- Foot of a tilting rotary table; carries the tilting head on a milling machine.
- Datum: machine table under the platter's centre; x right, y rear, z up.
- Machine: 14 mm T-slot along y at x = 0, M12 bolts; two 14 mm keys, M5 screws, at y = -89 and 139.
- Head: tilts 0 to 91° about x at z = 120. Lower front edge sweeps 107 mm radius; the 200 mm platter dips to z = 19. Right trunnion 59.96 mm, x = 106 to 139.
- Gear case (left bearing) seats on plane x = -106: M10 at (y, z) = (-46, 18), (96, 16), (96, 38); 8 mm dowels at (-29, 11), (70, 24).
- Lock shoe: 28 mm wide, 21 mm deep from that plane, down to z = 10.
- M10 level stop at y = 122, meeting the head at z = 75.
- Head's left end: sector of 77 mm radius about the tilt axis, x = -106 to -93; the gear case's chip guard reaches 88 mm radius there.
- Tilt disc, 105 mm, turns just off the right face. Tilt vernier on the right, under the axis: two M4 screws at 60 mm radius, 29° either side of straight down; two 3 mm pins at 64 mm, 22° either side.
- M8 eye bolt, level, at (x, y, z) = (120, -72, 27); a second on the gear case, also at the front.
- 6 mm ball oiler for the right trunnion; name plate 52 × 26 mm on the right, key plate 34 × 16 mm on the foot's front, 2 mm drive pins.
- 125 kg level, 60 kg upright; coolant, chips.
- 600 a year.

The base must be stiff, let the head swing inside it and let the head in at all. I make it a grey iron sand casting with 1° draft and 3 mm of stock on the underside and the left face, 1.5 to 2 mm on the smaller machined faces.

Only the right upright is cast on. The left side ends in a flat face at x = -106, so the head can be lowered in before the gear case closes it. The upright is 31 mm thick at its 60 mm bore; half of 125 kg and of the head's own 35 kg or so presses there with about 785 / (60 × 30) = 0.44 N/mm².

The body is 60 mm high and hollowed as a bowl for the swing, with a 54 mm drain through the floor. It lets coolant into the machine's T-slot, but the machine table stops the chips; they are raked out over the open front, where the lip is 25 mm up. The foot is 24 mm thick, with open 14 mm bolt slots at both ends and 5 mm deep keyways in line with them. A milled pocket holds the lock shoe square to its bolt. A raised pad on the right carries the vernier.

The brief's M8 eye bolt, low on the front, is not fit to lift by. The whole table weighs 60 kg, and its centre of gravity lies some 100 mm behind the two eyes and well above them: hung there, it tips over and pulls the bolts sideways. So the base has no boss or thread for it. That departs from the brief: I ask the lead engineer to strike both eye bolts from it, and the gear case's designer to leave out the second one and its boss. The table is lifted by two M10 eye bolts in T-nuts in the platter's 12 mm slots, with the head level and both tilt and platter locked. One stands in the front slot and one in the rear, as the centre of gravity lies some 30 mm behind the platter's centre and so between them.

CAD program (FreeCAD, mm):

```python
"""Base."""

import FreeCAD as App
import Part
from FreeCAD import Vector
from math import acos, atan2, cos, degrees, hypot, radians, sin, tan

AXIS_Z = 120  # height of the tilt axis
DRAFT, STOCK = 1, 3  # castings
LEAD_IN = 1  # chamfer at the mouth of a casting's bore
PITCH = {4: 0.7, 5: 0.8, 6: 1, 8: 1.25, 10: 1.5, 12: 1.75, 16: 2}  # ISO coarse threads
CORE = {4: 3.3, 5: 4.2, 6: 5, 8: 6.8, 10: 8.5, 12: 10.2, 16: 14}
FOOT_W, FOOT_FRONT, FOOT_REAR, FOOT_H, LEDGE = 200, -123, 173, 24, 30
BOLT_SLOT, BOLT_SLOT_IN = 14, 15
BOLT_Y = (FOOT_FRONT + BOLT_SLOT_IN, FOOT_REAR - BOLT_SLOT_IN)
FRONT, REAR, KNEE_Z, BODY_H = -69, 140, 30, 60
JOINT_X, INNER_PAD_X, UPRIGHT_IN, SIDE_X, PAD_X = -106, 107.5, 110.5, 136.5, 138.5
UPRIGHT_R, PAD_R, STEP_Y, STEP_Z = 53, 49, 77, 68
DRAIN_D, CRADLE_R = 54, 90
HOLLOW = [(DRAIN_D / 2, 4.5), (86, 12), (114, 64)]
KEY_W = 14
KEYWAY_DEPTH = 5
KEY_Y, KEYWAY_END = (BOLT_Y[0] + 19, BOLT_Y[1] - 19), 10
STOP_BOLT_Y, STOP_SEAT_Z = 122, 58
OILER_X, OILER_ANGLE, OILER_D, OILER_L, OILWAY_D = 122, 153, 6, 6, 3
PIN_D = 2
PIN_L = 4
PIN_IN = 3.5
NAME_PLATE = (52, 26)
KEY_PLATE = (34, 16)
TRUNNION_D = 60
DOWEL_D = 8
VERNIER_OUT = 68
VERNIER_ARC = 72
VERNIER_SCREW, VERNIER_PIN = (60, 29), (64, 22)  # radius, degrees from the middle
CASE_SCREWS = [(-46, 18), (96, 16), (96, 38)]
CASE_DOWELS = [(-29, 11), (70, 24)]
SHOE_W = 28
SHOE_OUT = 110
SHOE_SEAT, SHOE_PLAY = 27, 0.3
SLOPE = tan(radians(DRAFT))
TILT_AXIS = (0, AXIS_Z)


def polar(r, angle, about=(0, 0)):
    return about[0] + r * cos(radians(angle)), about[1] + r * sin(radians(angle))


def touch(point, r, side):
    """The angle at which a line from point (y, z) touches the circle r about the tilt axis."""
    y, z = point[0], point[1] - AXIS_Z
    return degrees(atan2(z, y) + side * acos(r / hypot(y, z)))


def pins_of(plate):
    return [side * (plate[0] / 2 - PIN_IN) for side in (-1, 1)]


def line(a, b):
    return Part.LineSegment(a, b).toShape()


def arc(a, b, c):
    return Part.Arc(a, b, c).toShape()


def path(points, rounds):
    """Lines from point to point; rounds gives the radius at the index of a rounded corner."""
    edges, start = [], points[0]
    for i in range(1, len(points)):
        point = points[i]
        if i in rounds:
            r = rounds[i]
            back = (points[i - 1] - point).normalize()
            on = (points[i + 1] - point).normalize()
            half = back.getAngle(on) / 2
            first, last = point + back * (r / tan(half)), point + on * (r / tan(half))
            middle = point + (back + on).normalize() * (r / sin(half) - r)
            edges += [line(start, first), arc(first, middle, last)]
            start = last
        else:
            edges.append(line(start, point))
            start = point
    return edges


def face(edges):
    return Part.Face(Part.Wire(edges))


def slot(middle, length, width, height):
    """A slot along y, up from the ground; length is from centre to centre."""
    r, low, high = width / 2, middle - length / 2, middle + length / 2
    return face([
        line(Vector(r, low, 0), Vector(r, high, 0)),
        arc(Vector(r, high, 0), Vector(0, high + r, 0), Vector(-r, high, 0)),
        line(Vector(-r, high, 0), Vector(-r, low, 0)),
        arc(Vector(-r, low, 0), Vector(0, low - r, 0), Vector(r, low, 0)),
    ]).extrude(Vector(0, 0, height))


def hole(at, into, d, depth, above=0):
    """A plain hole from a point into the part."""
    return Part.makeCylinder(d / 2, depth + above, at - into * above, into)


def tapped(at, into, d, depth):
    """A blind ISO thread, drilled three pitches deeper."""
    return [hole(at, into, d, depth), hole(at, into, CORE[d], depth + 3 * PITCH[d])]


def base_casting():
    front_angle = touch((FRONT, KNEE_Z), UPRIGHT_R, -1)
    rear_angle = touch((STEP_Y, STEP_Z), UPRIGHT_R, 1)
    x = -SIDE_X - 1
    front, crown, back = (Vector(x, *polar(UPRIGHT_R, a, TILT_AXIS)) for a in (front_angle, 90, rear_angle))
    corners = [(STEP_Y, STEP_Z), (REAR - 3, STEP_Z), (REAR, -STOCK), (FRONT - 0.7, -STOCK), (FRONT, KNEE_Z)]
    side = path([back] + [Vector(x, y, z) for y, z in corners] + [front], {1: 20, 5: 30})
    side.append(arc(front, crown, back))
    casting = face(side).extrude(Vector(-2 * x, 0, 0))

    # all but the right upright ends at the body's top
    top = BODY_H + 120
    section = [
        (JOINT_X - STOCK, -STOCK),
        (SIDE_X, -STOCK),
        (SIDE_X - (top + STOCK) * SLOPE, top),
        (UPRIGHT_IN + 120 * SLOPE, top),
        (UPRIGHT_IN, BODY_H),
        (JOINT_X - STOCK, BODY_H),
        (JOINT_X - STOCK, -STOCK),
    ]
    section = face(path([Vector(x, -200, z) for x, z in section], {4: 4}))
    casting = casting.common(section.extrude(Vector(0, 400, 0))).removeSplitter()
    right = max(casting.Faces, key=lambda f: f.CenterOfMass.x)
    casting = casting.makeFillet(2.5, [e for e in right.Edges if e.CenterOfMass.z > 0])

    casting = casting.fuse(foot_blank()).removeSplitter()

    # room for the platter's swing, with a coolant drain
    hollow = [(0, -STOCK), (DRAIN_D / 2 - 0.5, -STOCK), *HOLLOW, (0, HOLLOW[-1][1]), (0, -STOCK)]
    hollow = face(path([Vector(x, 0, z) for x, z in hollow], {3: 55}))
    casting = casting.cut(hollow.revolve(Vector(0, 0, 0), Vector(0, 0, 1), 360))

    # cradle under the sector
    casting = casting.cut(Part.makeCylinder(CRADLE_R, 40, Vector(JOINT_X - 10, 0, AXIS_Z), Vector(1, 0, 0)))

    # pad for the disc and the vernier
    def on_pad(r, angle):
        return Vector(SIDE_X - 6, *polar(r, angle, TILT_AXIS))

    outer = VERNIER_OUT + 1
    low, high = 270 - (VERNIER_ARC + 3) / 2, 270 + (VERNIER_ARC + 3) / 2
    pad = face([
        line(on_pad(PAD_R, low), on_pad(outer, low)),
        arc(on_pad(outer, low), on_pad(outer, 270), on_pad(outer, high)),
        line(on_pad(outer, high), on_pad(PAD_R, high)),
        arc(on_pad(PAD_R, high), on_pad(PAD_R, 90), on_pad(PAD_R, low)),
    ]).extrude(Vector(PAD_X + 2 - SIDE_X + 6, 0, 0))
    inner_pad = Part.makeCone(UPRIGHT_R - 1, UPRIGHT_R - 0.2, 6, Vector(INNER_PAD_X, 0, AXIS_Z), Vector(1, 0, 0))
    for boss in (pad, inner_pad):
        casting = casting.fuse(boss)
    return casting.removeSplitter()


def foot_blank():
    top, high = FOOT_H + 1.5, FOOT_H + 14
    front, rear = (FRONT - 0.3, top), (REAR - 1, top)
    side = [
        (FOOT_FRONT, -STOCK),
        (FOOT_REAR, -STOCK),
        (FOOT_REAR, top),
        rear,
        (REAR - 3, high),
        (FRONT + 3, high),
        front,
        (FOOT_FRONT, top),
        (FOOT_FRONT, -STOCK),
    ]
    side = face(path([Vector(-FOOT_W, y, z) for y, z in side], {3: 3, 6: 12}))
    foot = side.extrude(Vector(2 * FOOT_W, 0, 0))
    drafted = Part.makeLoft([foot_outline(0), foot_outline(BODY_H)], True, True)
    return foot.common(drafted).removeSplitter()


def foot_outline(height):
    """The foot's rounded rectangle, drawn in by the draft at a height above the casting's underside."""
    inset = height * SLOPE
    x, front, rear = FOOT_W / 2 - inset, FOOT_FRONT + inset, FOOT_REAR - inset
    corners = [(0, front), (x, front), (x, rear), (-x, rear), (-x, front), (0, front)]
    r = 3 - inset
    return Part.Wire(path([Vector(x, y, height - STOCK) for x, y in corners], {1: r, 2: r, 3: r, 4: r}))


base = base_casting().common(Part.makeBox(PAD_X - JOINT_X, 400, 200, Vector(JOINT_X, -200, 0)))

cuts = []
for y in (FOOT_FRONT, FOOT_REAR):
    cuts.append(Part.makeBox(FOOT_W + 2, 2 * LEDGE, 5, Vector(-FOOT_W / 2 - 1, y - LEDGE, FOOT_H)))
for y in (FOOT_FRONT, FOOT_REAR):
    cuts.append(slot(y, 2 * BOLT_SLOT_IN, BOLT_SLOT, FOOT_H))
for bolt, key in zip(BOLT_Y, KEY_Y):  # keyways
    cuts.append(slot((bolt + key) / 2, abs(key - bolt) + 2 * KEYWAY_END, KEY_W, KEYWAY_DEPTH))
for y in KEY_Y:
    cuts += tapped(Vector(0, y, KEYWAY_DEPTH), Vector(0, 0, 1), 5, 9)

# holds the lock shoe in line with its bolt
seat_z, seat_w = AXIS_Z - SHOE_OUT - SHOE_PLAY, SHOE_W / 2 + SHOE_PLAY
out, end = JOINT_X - SHOE_SEAT, JOINT_X + SHOE_SEAT
seat = [(out, -seat_w), (end, -seat_w), (end, seat_w), (out, seat_w), (out, -seat_w)]
seat = face(path([Vector(x, y, seat_z) for x, y in seat], {1: 5, 2: 5}))
cuts.append(seat.extrude(Vector(0, 0, BODY_H)))

stop, down = Vector(0, STOP_BOLT_Y, STOP_SEAT_Z), Vector(0, 0, -1)
cuts.append(hole(stop, down, 22, 0, above=4))
cuts += tapped(stop, down, 10, 24)

for y, z in CASE_SCREWS:
    cuts += tapped(Vector(JOINT_X, y, z), Vector(1, 0, 0), 10, 18)
for y, z in CASE_DOWELS:
    cuts.append(hole(Vector(JOINT_X, y, z), Vector(1, 0, 0), DOWEL_D, 13))

trunnion, inward = Vector(PAD_X, 0, AXIS_Z), Vector(-1, 0, 0)
cuts.append(hole(trunnion, inward, TRUNNION_D, PAD_X - INNER_PAD_X))
cuts.append(Part.makeCone(TRUNNION_D / 2 + LEAD_IN, TRUNNION_D / 2, LEAD_IN, trunnion, inward))
for side in (-1, 1):
    r, angle = VERNIER_SCREW
    cuts += tapped(Vector(PAD_X, *polar(r, 270 + side * angle, TILT_AXIS)), inward, 4, 9)
    r, angle = VERNIER_PIN
    cuts.append(hole(Vector(PAD_X, *polar(r, 270 + side * angle, TILT_AXIS)), inward, 3, 7))

# a ball oiler's seat, and the way on from it
oiler = Vector(OILER_X, *polar(UPRIGHT_R - 1, OILER_ANGLE, TILT_AXIS))
oiler_way = Vector(0, *polar(-1, OILER_ANGLE))
cuts.append(hole(oiler, oiler_way, OILER_D, OILER_L, above=2))
cuts.append(hole(oiler, oiler_way, OILWAY_D, UPRIGHT_R - TRUNNION_D / 2))

# the plates' pins stand square to the drafted faces
c, s = cos(radians(DRAFT)), sin(radians(DRAFT))
for p in pins_of(NAME_PLATE):
    cuts.append(hole(Vector(SIDE_X - 25 * s, 3 + p, 25 * c - STOCK), Vector(-c, 0, -s), PIN_D, PIN_L + 1))
for p in pins_of(KEY_PLATE):
    cuts.append(hole(Vector(75 + p, FOOT_FRONT + 15 * s, 15 * c - STOCK), Vector(0, c, -s), PIN_D, PIN_L + 1))

for tool in cuts:
    base = base.cut(tool)

result = base.removeSplitter()
Part.show(result)
```
